Please design the closed end of a soft, air-driven finger, where it is held and where its air comes in. Take x = 0 at the middle of the last chamber and z = 0 at the glued seam with the base below.

The chamber is an arched slot, 1.4 mm long in x and 7.3 mm in radius about z = 4.75. A very soft silicone wall will be cast onto your inner side, from x = 0.5 inward. A rigid clamp plate lies against you at x = 4. It has an oval hole of 8.3 × 12.3 mm, long side across the finger, centred at z = 4.75, through a lip 1 mm thick. Behind the lip is a pocket of 11.6 × 15.6 mm, and a rigid face closes it to 1.6 mm. An oval plug of 5 × 9 mm enters you as far as x = 3 and brings the air through a 2.5 mm bore. It must seal at 72 kPa and come off for replacement. We build ten fingers a year.

This piece has to seal, grip and keep the chamber's shape, so I cast it whole in silicone of 58 Shore A. The very soft grade would hold far less firmly in the clamp. At ten a year, a hand-poured mould with a core pin for the inlet is enough.

A neck of 8 × 12 mm passes the plate's hole and ends in a flange 1 mm larger all round. The flange is 2 mm thick, so the 1.6 mm pocket squeezes it by a fifth and makes the seal. Rubber keeps its volume, and the wider pocket gives it room to spread. The neck is hollow, 4 mm deep with 1.5 mm walls. It folds through the hole empty, and the plug then locks it.

A 2 mm inlet runs from the hollow into the chamber. The outside forms an arched rim that slopes out to the clamp and lies flat against it, so the plate backs the wall against the air. The inner side is cupped to hold the soft wall's edge.

The model, in FreeCAD:

```python
"""Root wall."""

import math

import FreeCAD as App
import Part
from FreeCAD import Vector

CHAMBERS = 7
GAPS = CHAMBERS - 1
PITCH = 6.5
FINGER_L, FINGER_W, FINGER_H = 47, 18, 18.75  # at rest, between the clamps
END_L = (FINGER_L - GAPS * PITCH) / 2  # from an end chamber's middle to its clamp
BASE_T = 5
ARCH_R = FINGER_W / 2
ARCH_Z = FINGER_H - BASE_T - ARCH_R
RIM_T, RIM_DEPTH = 1.2, 3.8  # beside its crease and at the edges of its feet
BEAD_W, BEAD_H, BEAD_FLARE = 5.5, 5, 3.5  # the rim's rounded outside, and what each flank gains toward the seam
END_BEAD = 4.8  # an end wall slopes out so far toward its clamp, and is flat where it lies on it
OPENING_R = ARCH_R - RIM_T
GAP = 0.3  # between two soft walls at rest
CHAMBER_L = PITCH - GAP
WALL_T = 2.4  # balloons at about 80 kPa
WALL_FLAT_R, WALL_BLEND = 4.7, 2  # a wall is flat to that radius, and then slopes in under its rim
RIDGE_W, RIDGE_R = 1.6, 1  # where the two slopes meet under the rim
LINING_T, LINING_LAP = 0.5, 0.5  # soft skin under the rims beside their crease, and how far it runs past an end chamber's middle
NECK_W, NECK_L, NECK_WALL, SOCKET_DEPTH = 8, 12, 1.5, 4  # hollow oval connecting ends, which also clock the finger
FLANGE_OUT = 1
FLANGE_T = 2
FLANGE_LEAD = 0.5
INLET_D = 2
LIP_T = 1
LIP_X = END_L + LIP_T
SEAL_X = LIP_X + FLANGE_T


def rounded_outline(corners):
    """A polygon through (x, y, radius), counterclockwise."""
    arcs = []
    for i, (x, y, r) in enumerate(corners):
        corner = Vector(x, y, 0)
        before = Vector(*corners[i - 1][:2], 0) - corner
        after = Vector(*corners[(i + 1) % len(corners)][:2], 0) - corner
        before.normalize()
        after.normalize()
        half = before.getAngle(after) / 2
        inward = before + after
        inward.normalize()
        reach = r / math.tan(half)
        arcs.append((corner + before * reach, corner + inward * (r / math.sin(half) - r), corner + after * reach))
    edges = []
    for i, arc in enumerate(arcs):
        edges.append(Part.LineSegment(arcs[i - 1][2], arc[0]).toShape())
        edges.append(Part.Arc(*arc).toShape())
    return Part.Face(Part.Wire(edges))


def slot(length, width):
    """A slot around the origin, long in y."""
    r = width / 2
    h = length / 2 - r
    return Part.Face(Part.Wire([
        Part.LineSegment(Vector(r, -h, 0), Vector(r, h, 0)).toShape(),
        Part.Arc(Vector(r, h, 0), Vector(0, h + r, 0), Vector(-r, h, 0)).toShape(),
        Part.LineSegment(Vector(-r, h, 0), Vector(-r, -h, 0)).toShape(),
        Part.Arc(Vector(-r, -h, 0), Vector(0, -h - r, 0), Vector(r, -h, 0)).toShape(),
    ]))


def keep_between(shape, start, end):
    """Cuts a shape to length along x."""
    return shape.common(Part.makeBox(end - start, 2 * FINGER_W, 2 * FINGER_H, Vector(start, -FINGER_W, -FINGER_H)))


def arch_prism(radius, length):
    """The arch of that radius, standing on the seam."""
    x = -length / 2
    legs = Part.makePolygon([Vector(x, radius, ARCH_Z), Vector(x, radius, 0), Vector(x, -radius, 0), Vector(x, -radius, ARCH_Z)])
    arc = Part.Arc(Vector(x, -radius, ARCH_Z), Vector(x, 0, ARCH_Z + radius), Vector(x, radius, ARCH_Z)).toShape()
    return Part.Face(Part.Wire(legs.Edges + [arc])).extrude(Vector(length, 0, 0))


def arched(plan):
    """A section that is symmetric in plan, run round the arch and down to the seam."""
    half = plan.common(Part.makeBox(2 * PITCH, FINGER_W, 2, Vector(-PITCH, 0, -1))).Faces[0]
    legs = plan.translated(Vector(0, 0, ARCH_Z)).extrude(Vector(0, 0, -ARCH_Z))
    arch = half.translated(Vector(0, 0, ARCH_Z)).revolve(Vector(0, 0, ARCH_Z), Vector(1, 0, 0), 180)
    return legs.fuse(arch).removeSplitter()


def pillow():
    """The outside of a chamber's two soft walls."""
    flank = [(RIDGE_W / 2, -OPENING_R, RIDGE_R), (CHAMBER_L / 2, -WALL_FLAT_R, WALL_BLEND), (CHAMBER_L / 2, WALL_FLAT_R, WALL_BLEND), (RIDGE_W / 2, OPENING_R, RIDGE_R)]
    return arched(rounded_outline([*flank, *[(-x, -y, r) for x, y, r in flank]]))


def chamber_air():
    """The room between an end chamber's walls."""
    return arched(slot(2 * (OPENING_R - LINING_T), CHAMBER_L - 2 * WALL_T))


def rim_opening():
    """What a rim leaves free for the soft walls and the air."""
    return pillow().multiFuse([chamber_air(), arch_prism(ARCH_R - RIM_DEPTH, PITCH)]).removeSplitter()


def bead_section(shoulder, foot, z, flare=0):
    """A rim's rounded outside in plan, on the +y side; shoulder and foot shape its flank toward +x."""
    inner = ARCH_R - BEAD_H
    outer = inner + 4 * BEAD_H / 3
    poles = [Vector(foot + flare, inner, z), Vector(shoulder + flare, outer, z), Vector(-BEAD_W / 2 - flare, outer, z), Vector(-BEAD_W / 2 - flare, inner, z)]
    crown = Part.BezierCurve()
    crown.setPoles(poles)
    return Part.Wire([crown.toShape(), Part.LineSegment(poles[-1], poles[0]).toShape()])


def bead(shoulder, foot):
    """That section runs round the arch, and broadens down both legs toward the seam."""
    steps = 3
    sections = [bead_section(shoulder, foot, ARCH_Z * (1 - k / steps), BEAD_FLARE * (k / steps) ** 2) for k in range(steps + 1)]
    leg = Part.makeLoft(sections, True, False, False, 8)
    other_leg = leg.mirror(Vector(0, 0, 0), Vector(0, 1, 0))
    arch = Part.Face(bead_section(shoulder, foot, ARCH_Z)).revolve(Vector(0, 0, ARCH_Z), Vector(1, 0, 0), 180)
    return arch.multiFuse([leg, other_leg]).removeSplitter()


def neck_outline(x, out=0):
    """The oval of a connecting end at x, so much larger all round."""
    oval = slot(NECK_L + 2 * out, NECK_W + 2 * out)
    oval.Placement = App.Placement(Vector(x, 0, ARCH_Z), App.Rotation(Vector(0, 1, 0), 90))
    return oval


def end_opening():
    """What an end wall leaves free for its soft wall and its chamber."""
    return keep_between(rim_opening(), -PITCH, LINING_LAP).fuse(chamber_air()).removeSplitter()


def neck_socket(bored):
    """The hollow of a connecting end, with the inlet if it is bored."""
    socket = neck_outline(SEAL_X, -NECK_WALL).extrude(Vector(-SOCKET_DEPTH, 0, 0))
    if bored:
        socket = socket.fuse(Part.makeCylinder(INLET_D / 2, SEAL_X, Vector(0, 0, ARCH_Z), Vector(1, 0, 0)))
    return socket


bored = True

wall = keep_between(bead(0, END_BEAD), -CHAMBER_L / 2, END_L)
wall = wall.fuse(arch_prism(WALL_FLAT_R, END_L).translated(Vector(END_L / 2, 0, 0))).removeSplitter()
wall = wall.cut(end_opening())

neck = neck_outline(LIP_X).extrude(Vector(-LIP_T - END_L / 2, 0, 0))
flange = neck_outline(LIP_X, FLANGE_OUT).extrude(Vector(FLANGE_T, 0, 0))
flange = flange.makeChamfer(FLANGE_LEAD, [e for e in flange.Edges if e.BoundBox.XMin > SEAL_X - 0.01])
wall = wall.multiFuse([neck, flange]).removeSplitter()
wall = wall.cut(neck_socket(bored)).removeSplitter()

result = wall
Part.show(result)
```
